An oven's fan shaft, 8 mm thick, leaves the microwave chamber through an 11 mm hole in the back wall. Shaft and hole together would lead 2,450 MHz energy out. Around the shaft, behind the wall, we need the outer body of a trap that stops it without touching the shaft.

- The trap's inner conductor is a separate sleeve, 12.45 outside and 9.5 inside, round the shaft. This body must hold it concentric and connect to it at the rear end only. The sleeve's front end stops 6 short of the wall; this gap is the trap's mouth and tunes it to 2,450 MHz.
- The sleeve's flange, 18 across and 1.5 thick, sits on the body's rear face.
- The motor's support begins 35.5 behind the wall; flange and support must not touch.
- The support's legs stand 56 either side of the shaft.
- The wall is stainless and passes 220 °C; the joint to it must conduct all round.
- 2,000 a year.

A line a quarter wave long and shorted at its far end looks like an open circuit at its mouth. At 2,450 MHz a quarter wave is 30.6 mm. The body is a cup, 30 deep inside, with its open end welded to the back wall. The sleeve takes up only 24 of that depth; the capacitance across the 6 gap at its front end stands in for the other 6.6 of the quarter wave, so that gap must be kept.

It is turned and bored from stainless 304, which welds to the wall and stands the heat. The bore is 44. Round the sleeve that gives 60 ln(44/12.45) = 76 ohm, against 60 ln(9.5/8) = 10 ohm for the gap between sleeve and shaft. The trap blocks better the larger this ratio is.

The end wall is 3 thick with a 12.5 hole, which guides the sleeve with 0.05 of play. The cup is then 33 long. With the sleeve's flange it reaches 34.5, 1 mm short of the motor's support. At 50 outside it stands well clear of the legs.

The part in FreeCAD (millimetres):

```python
"""Shaft choke."""

import FreeCAD as App
import Part
from FreeCAD import Vector

SHAFT_CHOKE_D = 50
SHAFT_CHOKE_L = 30
SHAFT_CHOKE_WALL = 3
SLEEVE_SEAT = 12.5

cup = Part.makeCylinder(SHAFT_CHOKE_D / 2, SHAFT_CHOKE_L + SHAFT_CHOKE_WALL)
cup = cup.cut(Part.makeCylinder(SHAFT_CHOKE_D / 2 - SHAFT_CHOKE_WALL, SHAFT_CHOKE_L))
cup = cup.cut(Part.makeCylinder(SLEEVE_SEAT / 2, SHAFT_CHOKE_L + SHAFT_CHOKE_WALL))

result = cup
Part.show(result)
```
